Three of these, 120° apart, hold up a bench turntable, which makes 300 a year. Heights are from the bench and radii from the turntable axis. Each leg carries a 3 mm thick deck whose underside is at 31.5 mm and which is slotted from radius 20 mm outward. A disc of 30 mm radius turns above, its underside at 38 mm, and a stop finger sweeps out to radius 13.1 mm above height 32.2 mm. A collar round the motor leaves room for the leg from radius 10.7 mm outward. The feet must stay within an 80 mm circle. The turntable weighs 35 g and may carry 20 g at its rim without tipping; if someone holds the head while the motor stalls, one foot can see 3.6 N sideways.

Tipping sets the foot. With its outer edge at 35.5 mm, the line between two feet lies 17.75 mm from the axis, so 20 g × 12.25 mm works against 35 g × 17.75 mm.

The leg is laser-cut from 3 mm plywood. A 3.25 mm slot, open toward the axis and ending at 20 mm, crosses the deck's own slot; the leg slides in from outside and is glued. Its lower arm reaches in to 11 mm. The lip over the deck stops at 14 mm, 0.9 mm clear of the finger.

The shank is 5.5 mm wide and leans in by 9°, which brings the top under the disc. An R16 arch widens it toward the deck, where the sideways force bends it most; the stress stays near 7 MPa. The top at 37.2 mm leaves 0.8 mm under the disc.

The part in CadQuery (millimetres):

```python
"""Leg. x runs out from the axis, y up from the bench."""

import math
import cadquery as cq

PLY = 3
PLAY = 0.25  # of a tab in its slot, taken up by the glue
SLOT = PLY + PLAY
LEAD_IN = 0.5  # on the corners of tabs and at the mouths of slots
FOOT_IN, FOOT_OUT = 30, 35.5  # from the axis
LEG_LEAN = 9
ARCH_Z, ARCH_R = 27, 16
LEG_TIP = 11  # inner end of the leg, from the axis
LEG_LIP = 14  # inner end of the lip that lies over the deck
HALVING = 20  # where the slots of leg and deck bottom on each other
DECK_Z = 31.5  # underside
DECK_TOP = DECK_Z + PLY
CLAMP_PLATE_T = 1
NECK_L = 2.5
HUB_Z = DECK_TOP + CLAMP_PLATE_T
DISC_Z = HUB_Z + NECK_L
DISC_GAP = 0.8  # over the legs
LEG_H = DISC_Z - DISC_GAP


def tan(degrees):
    return math.tan(math.radians(degrees))


def corner(x, y):
    return cq.selectors.NearestToPointSelector((x, y, PLY / 2))


knee = (FOOT_IN - ARCH_Z * tan(LEG_LEAN), ARCH_Z)
leg = (
    cq.Workplane("XY")
    .polyline([
        (FOOT_IN, 0), (FOOT_OUT, 0), (FOOT_OUT - LEG_H * tan(LEG_LEAN), LEG_H), (LEG_LIP, LEG_H),
        (LEG_LIP, DECK_Z + SLOT), (HALVING, DECK_Z + SLOT), (HALVING, DECK_Z),  # takes the deck
        (LEG_TIP, DECK_Z), (LEG_TIP, ARCH_Z), knee,
    ])
    .close()
    .extrude(PLY)
    .edges(corner(*knee))
    .fillet(ARCH_R)
    .edges(corner(LEG_TIP, DECK_Z) + corner(LEG_LIP, DECK_Z + SLOT))
    .chamfer(LEAD_IN)
)

result = leg
```
